One of these a year links a small servo to the rolling wrist of a drone's arm, indoors. Distances run from the servo horn's face, which has a centring boss 5.9 mm across and 1.2 mm high and four M2 threads on a 12 mm circle. A 17 mm bore ball bearing sits between 1.5 and 6.5 mm and must be held endwise by its inner ring; the wrist's bracket, 2 mm thick with a 6 mm centre hole and matching screw holes, lies against the part's front at 7.5 mm. The part passes on up to 1.5 N m of torque and 1.5 N m of bending.

Everything sits on one axis, so the hub is turned from aluminium 6061-T6 bar, with journal, shoulder and socket in one chucking so that the wrist runs true.

A 6 mm socket, 2 mm deep, fits over the horn's boss. The 17.008 mm journal presses lightly into the bearing, and a flange of 19.5 mm, 1 mm thick, stops the inner ring without reaching the outer one. The flange also holds the bracket 1 mm off the bearing.

On the front, a 5.9 mm boss as long as the bracket is thick centres the bracket just as the horn centres the hub.

Four 2.2 mm holes let long M2 screws clamp bracket, hub and horn in one stack. If the screws alone took 1.5 N m, each would carry 1.5 / (4 x 0.006) = 62 N. Between these holes and the journal 1.4 mm of metal remains.

The model, in build123d:

```python
"""Roll hub. It sits on the horn's boss, and hands a like boss on to the wrist's bracket."""

from collections import namedtuple
from math import cos, radians, sin
from build123d import *

CLEAR = {2: 2.2, 2.5: 2.7, 3: 3.4}
SHEET = 2
JOURNAL = 0.008
PILOT_PLAY = 0.1
Servo = namedtuple("Servo", "length width thick nose horn horn_h boss circle horn_m m holes side_holes plug sockets")
Plug = namedtuple("Plug", "length width height proud")
BUS_PLUG = Plug(10, 4, 7, 3)
SMALL = Servo(34, 20, 23, 10, 16, 2, 5.9, 12, 2, 2, [(x, y) for x in (7, -21) for y in (7, -7)], [],
              BUS_PLUG, [Plane((-14, 10 * side, -11.5), (0, 0, 1), (0, side, 0)) for side in (1, -1)])
SERVO_BLOCK_X, SERVO_BLOCK = 41, (22, 6)
ROLL_X = SERVO_BLOCK_X + SERVO_BLOCK[1] + SMALL.thick
COLLAR_X = ROLL_X + 1.5
COLLAR_T = 7
ROLL_BEARING, ROLL_FLANGE = (17, 26, 5), (19.5, 1)  # 6803
ROLL_HUB = COLLAR_X + COLLAR_T - ROLL_X - SMALL.horn_h
DOWN = (Align.CENTER, Align.CENTER, Align.MAX)
CUT = Mode.SUBTRACT


def polar(r, angle):
    return r * cos(radians(angle)), r * sin(radians(angle))


def circle_of(diameter, count=4, start=45):
    return [polar(diameter / 2, start + 360 * k / count) for k in range(count)]


def at(x, y, z, way=(0, 0, 1)):
    """A place whose z points along way."""
    return Plane((x, y, z), z_dir=way).location


def bore(places, diameter, depth):
    with Locations(*places):
        Cylinder(diameter / 2, depth, align=DOWN, mode=CUT)


def turned(profile):
    """A section of (radius, height) corners, to be revolved about z."""
    with BuildSketch(Plane.XZ) as section:
        Polygon(*profile, align=None)
    return section.sketch


ROLL_JOURNAL, ROLL_FACE, ROLL_SOCKET = (ROLL_BEARING[0] + JOURNAL) / 2, ROLL_HUB + ROLL_FLANGE[1], (SMALL.boss + PILOT_PLAY, 2)
ROLL_HUB_SECTION = [(0, 0), (ROLL_JOURNAL - 0.4, 0), (ROLL_JOURNAL, 0.4), (ROLL_JOURNAL, ROLL_HUB), (ROLL_FLANGE[0] / 2, ROLL_HUB),
                    (ROLL_FLANGE[0] / 2, ROLL_FACE), (SMALL.boss / 2, ROLL_FACE), (SMALL.boss / 2, ROLL_FACE + SHEET - 0.4),
                    (SMALL.boss / 2 - 0.4, ROLL_FACE + SHEET), (0, ROLL_FACE + SHEET)]

with BuildPart() as hub:
    revolve(turned(ROLL_HUB_SECTION), Axis.Z)
    bore([at(0, 0, 0, (0, 0, -1))], *ROLL_SOCKET)
    bore([(x, y, ROLL_FACE) for x, y in circle_of(SMALL.circle)], CLEAR[2], ROLL_FACE)

result = hub.part
```
